The innermost stage of a telescopic arm slides along a tote's side and carries a swinging finger at each end. Datum: middle of the length, z = 0 at the slide's axis, y = 0 at the face toward the tote, y positive behind it.

- Slide behind the plate, 690 mm long: M4 threads every 80 mm from x = -320.
- Finger blocks behind it: M4 threads at x = ±320, z = 35 and 57.
- Fingers: |x| = 332.2 to 341.7. Upright they stand at y = 1 to 11 and rise past z = 130. Lowered toward the tote they lie at z = 21 to 31.
- Belt clamps behind it, four M3 screws each on 21 x 15 mm, centred at x = 250, z = -25 and x = -250, z = -43.
- A jam puts 262 N on one finger, along x, 80 mm from its pivot at y = 17.
- Totes pass the face closely. Fixed walls stand behind: at y = 33 up to z = 43, and at y = 42 round z = 75.
- Moving part, 300 a year.

Totes pass the face, so every screw is countersunk. An M4 head needs a little over 2 mm, and I take 3.04 mm 5052, which bends well. The plate is laser-cut, 688 mm long and 133 mm high, with one bend. The screw holes are countersunk in a jig.

The bend makes a flange along the top, back to y = 31. It stiffens the long edge and roofs over what is mounted behind, 11 mm short of the fixed wall there.

The fingers swing through a notch at each end, which starts at |x| = 331.5 and z = 19.5 and also takes out the first 13 mm of the flange. Its inner corner has a radius of 2 mm.

In a jam the plate takes 262 × 63 = 16.5 N·m. Spread over the full height that is 80 MPa. Beside the block I estimate up to 165 MPa, against a yield of 193, so this spot needs a test.

The part in CadQuery (millimetres):

```python
"""Control arm plate.

x and y are the brief's. z is measured from the rail on which the wheels run: the slide's axis, the brief's z = 0, lies at z = 172 here.
"""

import cadquery as cq

SIDES = (1, -1)
ARM_T = 3.04
ARM_X = 344
ARM_Z = (115, 248)
ARM_FLANGE = 31
NOTCH_X, NOTCH_Z, NOTCH_R, FLANGE_NOTCH = 331.5, 191.5, 2, 13
SLIDE_PITCH = 80
SLIDE_Z = 172
SLIDER_X = [SLIDE_PITCH * k for k in range(-4, 5)]
DOUBLERS = [(1, 147, 228), (-1, 129, 183)]
CLAMP_X = 250
CLAMP_PITCH = (21, 15)
PIVOT_Z = 209
BLOCK_X = 320
BLOCK_SCREW_Z = (-2, 20)
CLEAR = {2: 2.4, 3: 3.4, 4: 4.5, 5: 5.5, 6: 6.6, 8: 9}


def grid_of(wide, high):
    return [(u * wide / 2, v * high / 2) for u in SIDES for v in SIDES]


def countersunk(body, places, d):
    """For ISO 10642 heads."""
    return (
        body.copyWorkplane(cq.Workplane("XZ"))
        .pushPoints(places)
        .cskHole(CLEAR[d], 2 * 1.12 * d, 90)
    )


ARM_SECTION = [
    (0, ARM_Z[0]),
    (0, ARM_Z[1]),
    (ARM_FLANGE, ARM_Z[1]),
    (ARM_FLANGE, ARM_Z[1] - ARM_T),
    (ARM_T, ARM_Z[1] - ARM_T),
    (ARM_T, ARM_Z[0]),
]
BLOCK_SCREWS = [(s * BLOCK_X, PIVOT_Z + z) for s in SIDES for z in BLOCK_SCREW_Z]


def clamp_screws(hand):
    return [(hand * side * CLAMP_X + u, z + v) for side, z, _ in DOUBLERS for u, v in grid_of(*CLAMP_PITCH)]


hand = 1

# a bent sheet with an inner radius of one thickness
plate = (
    cq.Workplane("YZ")
    .polyline(ARM_SECTION)
    .close()
    .extrude(ARM_X, both=True)
    .edges("|X and <Y and >Z")
    .fillet(2 * ARM_T)
    .edges(cq.selectors.NearestToPointSelector((0, ARM_T, ARM_Z[1] - ARM_T)))
    .fillet(ARM_T)
)

# the fingers swing through these notches
notches = (
    cq.Workplane("XZ")
    .pushPoints([(s * ARM_X, NOTCH_Z + ARM_Z[1] / 2) for s in SIDES])
    .rect(2 * (ARM_X - NOTCH_X), ARM_Z[1])
    .extrude(FLANGE_NOTCH, both=True)
    .edges("|Y")
    .fillet(NOTCH_R)
)
plate = plate.cut(notches)

plate = countersunk(plate, [(x, SLIDE_Z) for x in SLIDER_X] + BLOCK_SCREWS, 4)
plate = countersunk(plate, clamp_screws(hand), 3)

result = plate
```
